One sealed enclosure on a drone's deck holds the 126 V busbars and the main contactor. Sixty a year.

Datum: the centre of its footprint on the deck; x right, y rear. Battery hooks end at y -74, radios start at y 87, and the deck's edge cuts the rear corners where |x| + y = 247. Deck bolts, M5: (±150, ±26) and (±82, -2).

Three copper bars, 20 x 6 and up to 284 long, lie 58 mm up at y -40, -2 and 36. They need two supports each, at x ±88; -60 and 116; ±65. The contactor stands 15 mm up at (0, 17), with screws 74 mm apart. Sixteen 8.5 mm leads, with lugs 12 mm wide, rise through the floor in rows at y -57, -19 and 53.

A flat 2 mm lid carries parts that hang 32 mm down; studs below reach 75 mm. Rain must stay out.

The floor needs supports at many odd places, and all of them must insulate. Printed in PA12 powder, the box includes six posts for the busbars and three plinths for the contactor, with no extra parts and no mould for sixty a year. A flame-retardant grade suits the voltage, and the pores are sealed against water.

The box is 330 x 146 mm with 3 mm walls, which fits between the hooks and the radios and inside the deck's edge. Its 110 mm height leaves room for the studs below and the parts hanging from the lid.

The rim is thickened to 8 mm. A groove 2 mm deep in it takes a 3 mm sponge cord, which the lid squeezes by a third. Eight screw bosses stand inside the cord, so the lid's screws are set with sealant. Six deck bolts pass the floor in 5.5 mm holes, and water could creep up through them from a wet deck, so these bolts are set with sealant under their heads too.

The lead holes are 16 mm, so a lug passes before its grommet is fitted. Screws cut their own threads in 3.3 mm pilot holes.

The part in CadQuery (millimetres):

```python
"""Power box. The solid stands on the brief's datum; y in BARS, and BEARER_R, are counted from the drone's middle, 375 mm in front of it."""

import math
import cadquery as cq

BEARER_R = 373
BEARER_BOLTS = (-212, -82, 82, 212)
PACK_L = 560
POWER = (330, 146, 110)
POWER_Y = 375
POWER_WALL = 3
POWER_CORNER = 8
POWER_BOSS = (11, 20)
POWER_RIM = (8, 5)
SEAL_IN = 3.5
SEAL_GROOVE = (3.6, 2)
LEAD_HOLE = 16
PLINTH = 15
POWER_SCREWS, POWER_FIXINGS = [(POWER[0] - 24, POWER[1] - 24), (180, POWER[1] - 24)], (300, 52)
BAR_Z = 58
BAR_POST_D = 13
LUG_OFFSET = 17
PACK_PAIRS, DRIVE_PAIRS, PAIR = (-48, -24, 24, 48), (-133, -109, 109, 133), 12  # x of each pair of heavy leads; its minus is on the left
BARS = {  # y, x of its ends, posts, lugs and fuses, the side on which the lugs' barrels hang
    "minus": (335, (-148, 136), (-88, 88), [x - PAIR / 2 for x in PACK_PAIRS + DRIVE_PAIRS], (), -1),
    "pack": (373, (-68, 124), (-60, 116), [x + PAIR / 2 for x in PACK_PAIRS], (70, 85, 100), -1),
    "drive": (411, (-136, 148), (-65, 65), [x + PAIR / 2 for x in DRIVE_PAIRS], (45,), 1),
}
CONTACTOR_SCREWS = 74
CONTACTOR_Y = (BARS["pack"][0] + BARS["drive"][0]) / 2
CLEAR = {3: 3.4, 4: 4.5, 5: 5.5, 6: 6.6, 8: 9}  # clearance holes
TAPPING_PILOT = 3.3
BOTH = (1, -1)


def sin(degrees):
    return math.sin(math.radians(degrees))


def cos(degrees):
    return math.cos(math.radians(degrees))


def turned(point, degrees):
    return (point[0] * cos(degrees) - point[1] * sin(degrees), point[0] * sin(degrees) + point[1] * cos(degrees))


def grid(size):
    return [(i * size[0] / 2, j * size[1] / 2) for i in BOTH for j in BOTH]


LUG_BARRELS = [(x, y + side * LUG_OFFSET) for y, _, _, lugs, _, side in BARS.values() for x in lugs]
DECK_BOLTS = [turned((BEARER_R, y), 90 * k) for k in range(4) for y in BEARER_BOLTS]
POWER_BOLTS = [p for p in DECK_BOLTS if p[1] > PACK_L / 2 and abs(p[0]) < POWER[0] / 2]
POWER_FEET = [(x, POWER_Y + y) for x, y in grid(POWER_FIXINGS)]
BAR_POSTS = [(x, y) for y, _, posts, *_ in BARS.values() for x in posts]
CONTACTOR_FEET = [(s * CONTACTOR_SCREWS / 2, CONTACTOR_Y) for s in BOTH]
POWER_LID_SCREWS = [p for size in POWER_SCREWS for p in grid(size)]


def power_block(inset, z, height):
    return (
        cq.Workplane("XY", origin=(0, 0, z))
        .box(POWER[0] - 2 * inset, POWER[1] - 2 * inset, height, centered=(True, True, False))
        .edges("|Z")
        .fillet(max(POWER_CORNER - inset, 2))
    )


def seal_band(width, z, height):
    return power_block(SEAL_IN - width / 2, z, height).cut(power_block(SEAL_IN + width / 2, z, height))


def pins(points, d, z, height):
    return cq.Workplane("XY", origin=(0, 0, z)).pushPoints(points).circle(d / 2).extrude(height)


def here(points):
    return [(x, y - POWER_Y) for x, y in points]


boss, boss_h = POWER_BOSS
box = (
    power_block(0, 0, POWER[2])
    .cut(power_block(POWER_WALL, POWER_WALL, POWER[2] - POWER_WALL - POWER_RIM[1]))
    .cut(power_block(POWER_RIM[0], POWER[2] - POWER_RIM[1], POWER_RIM[1]))
)

bosses = (
    cq.Workplane("XY", origin=(0, 0, POWER[2] - boss_h))
    .pushPoints([(x, y + math.copysign(boss / 2, y)) for x, y in POWER_LID_SCREWS])
    .slot2D(2 * boss, boss, 90)
    .extrude(boss_h)
    .intersect(power_block(0, POWER[2] - boss_h, boss_h))
)
box = box.union(bosses).cut(seal_band(SEAL_GROOVE[0], POWER[2] - SEAL_GROOVE[1], SEAL_GROOVE[1]))

for points, height in ((BAR_POSTS, BAR_Z), (CONTACTOR_FEET + [(0, CONTACTOR_Y)], PLINTH)):
    box = box.union(pins(here(points), BAR_POST_D, 0, height))

for points, z, depth in ((here(BAR_POSTS), BAR_Z, 14), (here(CONTACTOR_FEET), PLINTH, 13), (POWER_LID_SCREWS, POWER[2], 17)):
    box = box.cut(pins(points, TAPPING_PILOT, z, -depth))

for points, d in ((LUG_BARRELS, LEAD_HOLE), (POWER_BOLTS + POWER_FEET, CLEAR[5])):  # sealant under the bolts' heads keeps water out
    box = box.cut(pins(here(points), d, 0, POWER_WALL))

result = box
```
